A 6 mm fibre trunk enters a cabinet through a gland body. This nut closes the gland on the trunk's seal and protects the trunk where it leaves. Distances are from the body's far end, inside the cabinet.

- Body thread: M16 × 1.5, ending at 26; a hexagon collar, 22 mm across flats, ends at 12.5.
- Body seat: end of a 14 mm neck at 29.
- Six fingers start there, 12.6 mm across outside to 34.5, then taper to 11.8 at 35.5. The nut must bend their tips in by 0.75 mm, and stop there without a gauge.
- Trunk: must pass freely, and be led out gradually when pulled sideways; its bend radius should stay above 60 mm.
- Tightened once, by spanner. Indoors, -10 to +60 °C.
- Quantity: 40,000 a year.

Two jobs, clamping and bend relief, go into one PA6 moulding. The clamping end is a 14 mm long hexagon, 22 across flats, so the collar's spanner fits it. Inside, a cone pushes the fingertips in, and a shoulder meets the body's neck at 29. That hard stop sets the 0.75 mm.

The other end tapers from 19.5 to 13 mm outside and finishes at 92. Fifteen half turns of a 2.5 mm gap at 6.7 mm pitch make it a spiral that bends. Its wall thins toward the end, so it yields most where the trunk comes out. The bore there is 8.5 mm, which leaves the trunk 1.25 mm all round. The mouth is rounded outside and in. The bore's edge takes 1 mm, because the trunk bears on it when pulled sideways, and a square edge would dig into the sheath. A short pin from that end of the mould forms it, since the core draws the other way. The bend radius under load is still to be tested.

Each half turn of the gap is a straight slanted slot, so it draws with its own mould half. The thread is tapped afterwards, which saves an unscrewing core.

CAD program (FreeCAD, mm):

```python
"""Spiral nut."""

import FreeCAD as App
import Part
from FreeCAD import Vector
from math import atan2, cos, degrees, radians, sin, tan

DRAFT = 0.6
THREAD_D, THREAD_PITCH, GLAND_AF = 16, 1.5, 22  # the threads are cut after moulding
CORE_D = THREAD_D - THREAD_PITCH
TAP_END = 26.5
NUT_Z, NUT_HEX_L, NUT_DOME, NUT_END = 17, 14, 2.5, 92
SPIRAL_D, SPIRAL_END_D, SPIRAL_BORE = 19.5, 13, 8.5
SPIRAL_Z, SPIRAL_PITCH, SPIRAL_GAP, HALF_TURNS = 38, 6.7, 2.5, 15
MOUTH_R = 1  # on the bore's edge, where the trunk bears when pulled sideways
FINGER_Z = 29
TIP_Z = 34.5
FINGER_END = 35.5
FINGER_D = 12.6
TIP_D = 11.8
CLOSE, CONE_START, CONE_D = 0.75, 33, 12.8  # the nut's cone has bent the tips in by CLOSE when its shoulder seats


def turned(*outline):
    """A solid of revolution about z, from (diameter, z) corners."""
    points = [Vector(d / 2, 0, z) for d, z in outline]
    face = Part.Face(Part.makePolygon(points + points[:1]))
    return face.revolve(Vector(0, 0, 0), Vector(0, 0, 1), 360)


def taper(length):
    """What a diameter gains by draft over that length."""
    return 2 * length * tan(radians(DRAFT))


def hexagon(start, length, dome=0.7):
    """A spanner hexagon with its corners turned off."""
    face, corners, edge, end = GLAND_AF - 0.5, GLAND_AF + 2.5, 0.7, start + length
    r = GLAND_AF / cos(radians(30)) / 2
    points = [Vector(r * cos(radians(60 * i)), r * sin(radians(60 * i)), start) for i in range(6)]
    prism = Part.Face(Part.makePolygon(points + points[:1])).extrude(Vector(0, 0, length))
    return prism.common(turned((0, start), (face, start), (corners, start + edge), (corners, end - dome), (face + edge - dome, end), (0, end)))


def bent(d, z, close):
    """A corner of the fingers' outline when their tips are bent in by close."""
    return d - 2 * close * (z - FINGER_Z) / (FINGER_END - FINGER_Z), z


def nut_bore():
    """The thread's core hole, the shoulder that seats on the body, the cone that closes the fingers, and the trunk's way through the spiral."""
    return turned((0, NUT_Z), (CORE_D + taper(FINGER_Z - NUT_Z), NUT_Z), (CORE_D, FINGER_Z),
                  (CONE_D + taper(CONE_START - FINGER_Z), FINGER_Z), (CONE_D, CONE_START),
                  bent(FINGER_D, TIP_Z, CLOSE), bent(TIP_D, FINGER_END, CLOSE), (SPIRAL_BORE, NUT_END), (0, NUT_END))


def top_edges(shape):
    """The edges of the highest face."""
    return max(shape.Faces, key=lambda f: f.CenterOfMass.z).Edges


tapped = True

shoulder = NUT_Z + NUT_HEX_L
root, end = (SPIRAL_D + TIP_D - 2 * CLOSE) / 2, (SPIRAL_END_D + SPIRAL_BORE) / 2  # mean diameters
nut = hexagon(NUT_Z, NUT_HEX_L, NUT_DOME).fuse(
    turned((0, shoulder), (SPIRAL_D, shoulder), (SPIRAL_END_D, NUT_END), (0, NUT_END))
).removeSplitter()
nut = nut.makeFillet(0.6, top_edges(nut))

near = SPIRAL_GAP / 2
far = near + SPIRAL_D * tan(radians(2))
section = Part.Face(Part.makePolygon([
    Vector(-SPIRAL_D, 0, -near),
    Vector(-SPIRAL_D, 0, near),
    Vector(-SPIRAL_D, -SPIRAL_D, far),
    Vector(-SPIRAL_D, -SPIRAL_D, -far),
    Vector(-SPIRAL_D, 0, -near),
]))
straight_slot = section.extrude(Vector(2 * SPIRAL_D, 0, 0))
for k in range(HALF_TURNS):  # each half turn of the gap is a slanted slot that draws with its mould half
    z = SPIRAL_Z + (k + 0.5) * SPIRAL_PITCH / 2
    slant = degrees(atan2(SPIRAL_PITCH / 2, root + (end - root) * (z - shoulder) / (NUT_END - shoulder)))
    slot = straight_slot.copy()
    slot.rotate(Vector(0, 0, 0), Vector(0, -1, 0), slant)
    slot.rotate(Vector(0, 0, 0), Vector(0, 0, 1), 180 * (k % 2))
    slot.translate(Vector(0, 0, z))
    nut = nut.cut(slot)
nut = nut.cut(nut_bore())
mouth = min(top_edges(nut), key=lambda e: e.Length)
nut = nut.makeFillet(MOUTH_R, [mouth])  # the inner edge; a short pin moulds it
if tapped:
    nut = nut.cut(Part.makeCylinder(THREAD_D / 2, TAP_END))

result = nut.removeSplitter()
Part.show(result)
```
